Lengthways through the bed of a laser cutter run power cables, hoses and a glass fiber. They need a carrier across each of the three bays, with no sharp edge along their way and no sag that would kink the fiber.

Two cross members bound a bay. They are 100 mm wide, 1130 apart between centres, with level tops (z = 0) whose long edges are rounded at 12 mm. The carrier of the next bay starts on the same member, so each may use half of its width.

Sideways, measure from the inner face of the left bed beam: there is room up to 250 mm, and 100 mm above the tops. The bundle lies between 13 and 114 mm from the beam and is 50 mm high. It weighs up to 5 kg a metre.

The frame is furnace-treated at 600 °C and painted once this is in. 900 a year.

A U-shaped trough carries the bundle over its whole length and holds it at both sides. It is 2 mm DC01, laser-cut with two folds, and welded onto the cross members. It goes through the furnace bare and takes its paint with the bed.

Outside it is 122 x 70 mm, inside 118 x 68, which leaves room around the 101 x 50 bundle. It stands 4 mm off the beam.

The length is 1128 mm. Each end then reaches 49 mm over its cross member, rests on 36.5 mm of flat top and stays 2 mm from the next trough.

The bundle crosses the floor's cut ends at the cross members. Left square, they would be a sharp edge along its way, so all cut edges are rounded to 0.5 mm on the flat blank, before it is folded.

Stiffness comes from the upright sides. Over the 1054 mm free span between the flat tops, the bundle's 5 kg a metre and the trough's own 4 give 12.3 N m. The section modulus at the top edge is about 5200 mm³, so the stress is about 2.4 MPa. Sag is no concern, and thicker sheet would only add mass.

The part in FreeCAD (millimetres):

```python
"""Cable trough."""

import FreeCAD as App
import Part
from FreeCAD import Vector

SHEET = 2

BED_BOTTOM = 150
LOWER_BEAM = (150, 100, 8)
LOWER_TOP = BED_BOTTOM + LOWER_BEAM[1]
BAY = 1130
TROUGH_X, TROUGH_H = (-836, -714), 70
EDGE_R = 0.5  # of all cut edges, rounded on the flat blank


def round_bottom(box, radius):
    """Rounds the two long edges at the bottom of a box."""
    edges = [e for e in box.Edges if e.Length > BAY / 2 and e.CenterOfMass.z < LOWER_TOP + TROUGH_H / 2]
    return box.makeFillet(radius, edges)


def make_cable_trough():
    """Carries the cables, the hoses and the fiber along one bay, from cross member to cross member.

    Here z = 0 is the shop floor, and the cross members' tops lie at z = 250. The left beam's inner face is at x = -840, the bay's middle at y = 0.
    """
    left, right = TROUGH_X
    length = BAY - 2
    outside = Part.makeBox(right - left, length, TROUGH_H, Vector(left, -length / 2, LOWER_TOP))
    inside = Part.makeBox(right - left - 2 * SHEET, BAY, TROUGH_H, Vector(left + SHEET, -BAY / 2, LOWER_TOP + SHEET))
    trough = round_bottom(outside, 2 * SHEET).cut(round_bottom(inside, SHEET))
    # the short edges lie round both ends, the long ones that are cut lie on top of the sides
    edges = [e for e in trough.Edges if e.Length < BAY / 2 or e.CenterOfMass.z > LOWER_TOP + TROUGH_H / 2]
    return trough.makeFillet(EDGE_R, edges)


result = make_cable_trough()
Part.show(result)
```
